This housing hangs a lifting tool from two ball bearings and turns with it. Datum: the top of the bearing pair, on its axis.

- Bearings: two 6002, 32 mm outside, together 18 mm high. Their outer rings carry the housing.
- A plug with an M36 x 1.5 thread enters from below, clamps the outer rings and carries the tool. Its thread ends 2.8 mm below the bearings, and a plain nose, 34 mm across, reaches them past the end of the housing's thread. Two M4 screws, 23 mm down and 90 degrees apart, lock it.
- A pin along x, 27 mm down, must be driven in and out from the sides.
- A stop ring, 39.7 mm across and 4 mm thick, lies from 3 mm up, kept by a snap ring for a 40 mm bore, 0.8 mm thick. Its 10 mm wide lug reaches a radius of 22.5 mm and may swing 45 degrees each way.
- A guard with a 47 mm bore surrounds the top, and lands on it 9 mm up.
- Load: 1,260 N. 40 a year.

The plug must press squarely on the bearings, so thread and bearing seat are cut in one chucking. I turn the housing from C45, 46 mm outside, which clears the guard by 0.5 mm all round. That leaves 5 mm of wall around the M36 thread.

A 3 mm ledge with a 26 mm bore rests on the upper outer ring. Around the 32 mm seat it has about 300 mm² in shear, so 1,260 N gives 4 MPa. The seat ends 0.5 mm short of the lower bearing's face, so the plug meets the bearing and not the housing.

Above the ledge, a 40 mm recess holds the stop ring, and a groove takes the snap ring. The rim is notched with sides offset 5 mm from the axis, so the lug's flat sides meet them squarely at 45 degrees. Two 4 mm holes reach the pin, and two 4.5 mm holes take the lock screws.

The part in CadQuery (millimetres):

```python
"""Swivel housing. z = 0 is its lower end, 31 mm below the top of the bearing pair. Its shoulder rests on the outer rings; the plug draws them up against it. The stop ring's lug swings in the notch of its rim."""

from math import cos, radians, sin, tan
import cadquery as cq

BOTH = (-1, 1)
CLEAR = {3: 3.4, 4: 4.5, 5: 5.5, 6: 6.6, 8: 9, 12: 12.2, 16: 16.3, 20: 20.5, 22: 22.3}  # 22.3: the IEC 60947-5-1 panel hole


def polar(r, angle, z=0):
    return (r * cos(radians(angle)), r * sin(radians(angle)), z)


RING_SWING = 45
SWIVEL_Z = 618
SWIVEL_D = 46
SWIVEL_H = 40
SWIVEL_BEARING = (15, 32, 9, 21)
SWIVEL_THREAD = 36
SWIVEL_SEAT = 13
SWIVEL_MOUTH = 26
SWIVEL_ROOF = SWIVEL_SEAT + 2 * SWIVEL_BEARING[2]
SHAFT_PIN_Z = -9
RECESS_D = 40
RECESS_Z = SWIVEL_H - 6
STOP_RING_T = 4
STOP_LUG = 10
RETAINER_BORE = 36
RETAINER_T = 0.8
RETAINER_Z = RECESS_Z + STOP_RING_T + 0.2
RETAINER_GROOVE = (RECESS_D + 1, RETAINER_Z, RETAINER_Z + RETAINER_T + 0.1)
SWIVEL_OUTSIDE = [(SWIVEL_D / 2 - 1, 0), (SWIVEL_D / 2, 1), (SWIVEL_D / 2, SWIVEL_H - 0.5), (SWIVEL_D / 2 - 0.5, SWIVEL_H)]
SWIVEL_INSIDE = [(SWIVEL_THREAD / 2, 0), (SWIVEL_THREAD / 2, SWIVEL_SEAT + 0.5),
                 (SWIVEL_BEARING[1] / 2 + 0.5, SWIVEL_SEAT + 0.5), (SWIVEL_BEARING[1] / 2, SWIVEL_SEAT + 1), (SWIVEL_BEARING[1] / 2, SWIVEL_ROOF),
                 (SWIVEL_MOUTH / 2, SWIVEL_ROOF), (SWIVEL_MOUTH / 2, RECESS_Z), (RECESS_D / 2, RECESS_Z),
                 (RECESS_D / 2, SWIVEL_H - 0.3), (RECESS_D / 2 + 0.3, SWIVEL_H)]
# Holes: mouth, direction, diameter, depth
SWIVEL_ACCESS = [((s * SWIVEL_D / 2, 0, SWIVEL_SEAT + SHAFT_PIN_Z), (-s, 0, 0), 4, 6.5) for s in BOTH]  # for a pin spanner; while the plug is out, the pin along x is driven in and out through them
PLUG_LOCK_ANGLES, PLUG_LOCK_Z = (215, 305), 626
SWIVEL_SCREWS = [(polar(SWIVEL_D / 2, a, PLUG_LOCK_Z - SWIVEL_Z), polar(-1, a), CLEAR[4], 6.5) for a in PLUG_LOCK_ANGLES]


housing = (
    cq.Workplane("XZ")
    .polyline(SWIVEL_OUTSIDE + SWIVEL_INSIDE[::-1])
    .close()
    .revolve(360, (0, 0, 0), (0, 1, 0))
)

# A sector that opens toward -y from a point on the y axis
apex = STOP_LUG / 2 / sin(radians(RING_SWING))
notch = (
    cq.Workplane("XY", origin=(0, 0, RECESS_Z))
    .polyline([(0, apex), *[(s * 40 * tan(radians(RING_SWING)), apex - 40) for s in BOTH]])
    .close()
    .extrude(SWIVEL_H)
)
housing = housing.cut(notch)

groove_d, groove_z0, groove_z1 = RETAINER_GROOVE
groove = (
    cq.Workplane("XY", origin=(0, 0, groove_z0))
    .circle(groove_d / 2)
    .circle(RETAINER_BORE / 2)
    .extrude(groove_z1 - groove_z0)
)
housing = housing.cut(groove)

for mouth, along, d, depth in SWIVEL_ACCESS + SWIVEL_SCREWS:
    drill = cq.Workplane(cq.Plane(origin=mouth, normal=along)).circle(d / 2).extrude(depth)
    housing = housing.cut(drill)

result = housing
```
